- Protects the tip of a quadcopter's arm and serves as its landing foot.
- Datum: motor axis at the arm's underside; u outward, z up.
- Arm: 6 thick, widest ±9.7 at u = 3.4 to 8.6, narrowing to ±3.7 at its end, u = 19.7. A 7 mm hole on the motor's axis gives access to the shaft's end screw, and the guard must leave it open.
- Motor: stands on the arm, held from below by four M3 × 10 button screws set in thread lock, heads 5.7, on a 16 mm circle at 45° to the arm. Its winding begins 5 above the arm's top and must stay 1 clear of the screws, with the guard fitted or not.
- The motor must stay tight for months.
- Ground: z = -6.
- Load: 40 N upward in a hard landing, plus knocks on the tip.
- 6,000 a year.

Landing and tip knocks call for something soft and tough, and 6,000 a year carries a mould, so this is TPU.

The motor's own screws hold it, but a screw that clamps through TPU loosens as the plastic creeps. So two opposite heads pass through 6.1 mm openings and bear on the bare arm; they clamp the motor. The other two bear on a 1 mm web and hold the guard; thread lock keeps them from backing out as the web creeps. The 10 mm screws then reach 4 mm and 3 mm above the arm, at least 1 mm short of the winding, and without the guard all four reach 4.

A 1.2 mm wall wraps the tip over the arm's full 6 mm thickness, with 0.2 mm play, so an edge blow meets plastic before laminate layers. Below a 2.5 mm sole a tapered foot reaches the ground. It stands on about 45 mm², so 40 N makes 0.9 MPa.

The part in CadQuery (millimetres):

```python
"""Arm guard. Origin: on the motor's axis, at the arm's underside."""

from math import cos, radians
import cadquery as cq

CORNERS = [(-1, -1), (-1, 1), (1, 1), (1, -1)]  # signs of u and v for the four screw holes
BOTTOM_Z = 3.5
BOTTOM_T = 2.5
ARM_T = 6
ARM_Z = BOTTOM_Z + BOTTOM_T
M3_CLEAR = 3.2
HEAD_ROOM = 6.1
ARM_HALF = 5.3
MOTOR_NECK = [(-27, ARM_HALF, 60), (-10.5, 6.6, 2)]  # from the motor's axis
INNER_LUG = [(-7.7, 9.4, 1.5), (-3.6, 9.4, 1.5), (-1.5, 7.6, 1.6)]
ARM_TIP = [(1, 7.6, 1.6), (3.4, 9.7, 1.5), (8.6, 9.7, 1.5), (19.7, 3.7, 1.5)]
MOTOR_PCD, MOTOR_RELIEF = 16, 7  # motor pattern sold as 16 x 16: opposite holes lie 16 apart
GUARD_WALL, GUARD_SOLE, GUARD_PLAY, GUARD_EDGE = 1.2, 2.5, 0.2, 0.4
GUARD_WEB = 1
GUARD_FOOT_TOP = [(9, 8, 1), (20.4, 3.6, 2)]
GUARD_FOOT_END = [(10, 4.4, 1), (17, 2.4, 2)]


def outline(points, z=0):
    """A polygon at a height; the third number rounds that corner."""
    corners = [cq.Vector(x, y, z) for x, y, _ in points]
    face = cq.Face.makeFromWires(cq.Wire.makePolygon(corners, close=True))
    for corner, (_, _, radius) in zip(corners, points):
        vertex = min(face.Vertices(), key=lambda v: (v.Center() - corner).Length)
        face = face.fillet2D(radius, [vertex])
    return face.outerWire()


def both_sides(half):
    """A half outline and its mirror image across the first axis."""
    return [*[(x, -y, r) for x, y, r in half], *half[::-1]]


def four(x, y):
    return [(sx * x, sy * y) for sx, sy in CORNERS]


MOTOR_HOLES = four(*[MOTOR_PCD / 2 * cos(radians(45))] * 2)
MOTOR_SEATS = [(u, v, 0 if u * v > 0 else -GUARD_WEB) for u, v in MOTOR_HOLES]  # from the arm's underside


def guard_outline(grow, z=0):
    plan = both_sides([(MOTOR_NECK[1][0], MOTOR_NECK[1][1], 1), *INNER_LUG, *ARM_TIP])
    return cq.Workplane("XY").add(outline(plan, z)).toPending().offset2D(grow)


tip_side = cq.Workplane("XY").box(40, 40, 40, centered=(False, True, True)).translate((ARM_TIP[0][0], 0, 0))
foot = cq.Solid.makeLoft(
    [outline(both_sides(GUARD_FOOT_END), -ARM_Z), outline(both_sides(GUARD_FOOT_TOP), -GUARD_SOLE)], True
)

guard = (
    guard_outline(GUARD_WALL + GUARD_PLAY, -GUARD_SOLE)
    .extrude(GUARD_SOLE + ARM_T)
    .intersect(tip_side)
    .faces("<Z or >Z")
    .edges("not <X")
    .chamfer(GUARD_EDGE)
    .cut(guard_outline(GUARD_PLAY).extrude(ARM_T))
    .union(guard_outline(0.6, -GUARD_SOLE).extrude(GUARD_SOLE))
    .union(cq.Workplane(obj=foot))
)

guard = (
    guard.copyWorkplane(cq.Workplane("XY", origin=(0, 0, ARM_T)))
    .hole(MOTOR_RELIEF)
    .pushPoints(MOTOR_HOLES)
    .hole(M3_CLEAR)
    .copyWorkplane(cq.Workplane("XY"))
    .pushPoints(MOTOR_SEATS)
    .hole(HEAD_ROOM, ARM_Z)
)

result = guard
```
